The boxes that carry a router's gantry are open on their outer side, where people and trolleys pass. Each needs a cover that comes off for service.

Measured from the middle of the box's top edge:
- the box is 305 mm long;
- its two end walls have M6 threads at ±140 mm, 43 and 238 mm down, and the walls end 268 mm down;
- the cover must hide the screw heads inside. The lowest are 13 mm across, 52 and 72 mm to one side, 333.5 mm down.

It should stand a bump of 500 N from a trolley, also at its lowest edge. The air is dusty, with some coolant mist. 40 a year, the same piece left and right.

A flat plate is enough: S235, 6.35 mm thick, laser-cut and painted. It is as long as the box and reaches 378 mm down.

The part below the walls hangs free, and this is where a bump hurts. The lowest edge is 140 mm below the lower screws, so 500 N gives 70 N m. Across 305 mm less two 6.6 mm holes the modulus is 292 × 6.35² / 6 = 1,960 mm³, and the stress 36 MPa.

From 278 mm down the sides taper to a 64 mm wide foot. At the lowest screw heads the plate still reaches 86 mm from the middle, and the heads end at 78.5 mm. The outline is symmetrical, so it hides them on either box. Corners are rounded to 4 mm, as people brush past. Four clearance holes match the threads. A curved slot, 7 mm wide, is cut in the same pass.

The model, in CadQuery:

```python
"""Side cover. The origin is on its inner face, 246 mm below the middle of the top edge; x points out of the box, y along it and z up.
BOX_TOP and the cover's other heights are measured from the floor, and X_PINION_Z is the origin's height."""

import math
import cadquery as cq

BOTH = (-1, 1)
CLEARANCE = {4: 4.5, 5: 5.5, 6: 6.6, 8: 9, 12: 13.5}
X_PINION_Z = 492
BOX_L = 305
BOX_TOP = 738
WEB_Y = 140
COVER_T, COVER_KNEE, COVER_TIP, COVER_SCREW_Z = 6.35, 460, (32, 360), (500, 695)
COVER_SLOT_AT, COVER_SLOT_R, COVER_SLOT_ARC, COVER_SLOT_W = (-12, 570), 56, 100, 7

COVER_HOLES = [(s * WEB_Y, z - X_PINION_Z) for s in BOTH for z in COVER_SCREW_Z]


def box_outline(top, knee, tip):
    half = [(tip[0], tip[1] - X_PINION_Z), (BOX_L / 2, knee - X_PINION_Z), (BOX_L / 2, top - X_PINION_Z)]
    return [*half, *[(-y, z) for y, z in half[::-1]]]


def slot_point(radius, angle, beyond=0):
    """A point at a radius and angle about the slot's centre, moved `beyond` along the tangent."""
    a = math.radians(angle)
    return (
        COVER_SLOT_AT[0] + radius * math.cos(a) - beyond * math.sin(a),
        COVER_SLOT_AT[1] - X_PINION_Z + radius * math.sin(a) + beyond * math.cos(a),
    )


end = COVER_SLOT_ARC / 2
inner, outer = COVER_SLOT_R - COVER_SLOT_W / 2, COVER_SLOT_R + COVER_SLOT_W / 2

slot = (
    cq.Workplane("YZ")
    .moveTo(*slot_point(inner, -end))
    .threePointArc(slot_point(inner, 0), slot_point(inner, end))
    .threePointArc(slot_point(COVER_SLOT_R, end, COVER_SLOT_W / 2), slot_point(outer, end))
    .threePointArc(slot_point(outer, 0), slot_point(outer, -end))
    .threePointArc(slot_point(COVER_SLOT_R, -end, -COVER_SLOT_W / 2), slot_point(inner, -end))
    .close()
    .extrude(COVER_T)
)

holes = cq.Workplane("YZ").pushPoints(COVER_HOLES).circle(CLEARANCE[6] / 2).extrude(COVER_T)

result = (
    cq.Workplane("YZ")
    .polyline(box_outline(BOX_TOP, COVER_KNEE, COVER_TIP))
    .close()
    .extrude(COVER_T)
    .edges("|X")
    .fillet(4)
    .cut(slot)
    .cut(holes)
)
```
